The upper end of a servo's gear pin needs a support in the aluminium cover. The cover goes on and comes off whenever gears are changed, so the pin has to slide in and out by hand, yet sit with as little play as possible.

The pin is hardened and ground, 2.5 mm in diameter, with a 0.2 mm chamfer at its end. It is fixed at its foot and doesn't turn. The cover has a blind hole, 4.0 mm across and 2.35 mm deep. Measured from that hole's floor, the pin ends at 0.2 mm, and the top of the gear that turns on it lies at 2.6 mm. This part must also keep the gear down, with 0.1 mm of end play.

At stall the pin pushes sideways with 670 N. The gear turns at up to 300 rpm, in grease. Quantity: 3,000 a year.

Steel pin and turning gear both rub here, under grease, so I use phosphor bronze. The bush is turned, reamed and parted off in one chucking.

It is 2.5 mm long. Pressed home on the hole's floor, it stands 0.15 mm out of the cover, and its end face holds the gear down with the 0.1 mm asked for. No separate washer is needed.

The outside is 4.02 mm, a 0.02 mm press. The bore is reamed to 2.52 mm, and the press closes it to about 0.01 mm of play, enough for the pin to slide. A 0.1 mm chamfer leads the pin in, and a 0.2 mm one on the outside leads the bush into its hole.

Without the chamfers the pin bears on 2.0 mm, so 670 N gives 134 MPa at stall. The pin doesn't turn in the bush, so this is a static load, and hard-drawn phosphor bronze, which yields at about 300 MPa, carries it.

The model, in build123d:

```python
"""Centre bush. z = 0 is the face toward the gear; the end on the hole's floor is at z = 2.5."""

from build123d import *

LEAD_IN = 0.2
EDGE_BREAK = 0.1
CENTRE_PIN_D = 2.5
BUSH_PLAY = 0.02  # of the roof's bushes as reamed; their press closes it to 0.01
CENTRE_PIN_L = 16.5
SHIM_T = 0.2
PRESS = 0.02
GEAR_END_PLAY = 0.1
THIRD_RECESS_DEPTH = 0.95
WELL_Z = 24.1
FOOT_BUSH_L = 2.2
FIRST_Z = WELL_Z + SHIM_T
FOOT_Z = FIRST_Z - FOOT_BUSH_L  # the centre pin ends flush with its foot bush
GEAR_TOP, PIN_TOP = 37.15, FOOT_Z + CENTRE_PIN_L
THIRD_PINION_TOP = GEAR_TOP - THIRD_RECESS_DEPTH
BUSH_D, BUSH_TOP = 4, PIN_TOP + 0.2
CENTRE_BUSH_Z = THIRD_PINION_TOP + GEAR_END_PLAY


def half_section(points):
    with BuildSketch(Plane.XZ) as section:
        with BuildLine():
            Polyline(*points, close=True)
        make_face()
    return section.sketch


CENTRE_BUSH_SIZES = (CENTRE_PIN_D + BUSH_PLAY, BUSH_TOP - CENTRE_BUSH_Z)


def bush_section(bore, length):
    r, outside = bore / 2, (BUSH_D + PRESS) / 2
    return [(r, EDGE_BREAK), (r + EDGE_BREAK, 0), (outside, 0), (outside, length - LEAD_IN), (outside - LEAD_IN, length), (r, length)]


section = bush_section(*CENTRE_BUSH_SIZES)

with BuildPart() as bush:
    revolve(half_section(section), Axis.Z)

result = bush.part
```
